Each of a motorcycle's two dial instruments turns its pointer on a thin spindle. Measured forward from the floor of the blind rear bearing, which is 1.85 mm deep, the front bearing lies at 17.5 to 19.2 mm in the speedometer and ends at about 12 mm in the tachometer, the dial's face lies at 23 mm, and the pointer's hub, reamed to 1.0 mm, from 23.3 mm on, needing 4 mm of grip. A drag cup's hub or a rotor magnet is bonded on between 2.4 and 13.2 mm, and a spring collet at 19.4 to 21.3 mm; they slide on from the ends. Bearings are brass, except the tachometer's plastic front one, and are bored 0.1 mm over the spindle. In the speedometer the rear bearing itself spins at up to 6,000 rpm, and its friction must hardly move a pointer held by 0.067 N mm per radian. 40,000 a year.

Friction in the spinning rear bearing acts on the pointer with the pivot's radius as its lever, so the pivot is only 0.8 mm across. The rest of the shank is 1.2 mm for stiffness, and a pivot of that size would drag half as much again.

At 6,000 rpm the pivot rubs at π x 0.8 x 100 = 250 mm/s. The spindle is therefore 420 stainless steel, hardened to 52 HRC and ground, which also resists damp.

The pointer's seat is 1.02 mm across and 4.6 mm long, a light press in the 1.0 mm hub. Both ends are thinner than the shank, so the bonded parts slide on freely. Short cones join the steps.

The length is 27.6 mm, which leaves 0.05 mm at the rear bearing's floor. The seat's first 0.3 mm is a lead-in cone, so the pointer's hub is gripped from 23.3 to 27.35 mm, which gives the 4 mm needed. A spindle 0.3 mm shorter at its front end would grip it over only about 3.7 mm.

The part in CadQuery (millimetres):

```python
"""Spindle. The pointer's seat, the journal and the pivot.

z = 0 is the pointer's end, and z runs rearward; the rear bearing's floor lies at z = 27.65.
"""

import cadquery as cq

SPINDLE_D = 1.2
SPINDLE_L = 27.6
SPINDLE_SEAT = (1.02, 4.6)  # its length includes the lead-in cone
PIVOT = (0.8, 2.3)

SPINDLE = [(0, 0), (0.4, 0), (SPINDLE_SEAT[0] / 2, 0.3), (SPINDLE_SEAT[0] / 2, SPINDLE_SEAT[1]), (SPINDLE_D / 2, SPINDLE_SEAT[1] + 0.3), (SPINDLE_D / 2, SPINDLE_L - PIVOT[1] - 0.3),
           (PIVOT[0] / 2, SPINDLE_L - PIVOT[1]), (PIVOT[0] / 2, SPINDLE_L - 0.3), (0.3, SPINDLE_L), (0, SPINDLE_L)]

result = cq.Workplane("XZ").polyline(SPINDLE).close().revolve(360, (0, 0), (0, 1))
```
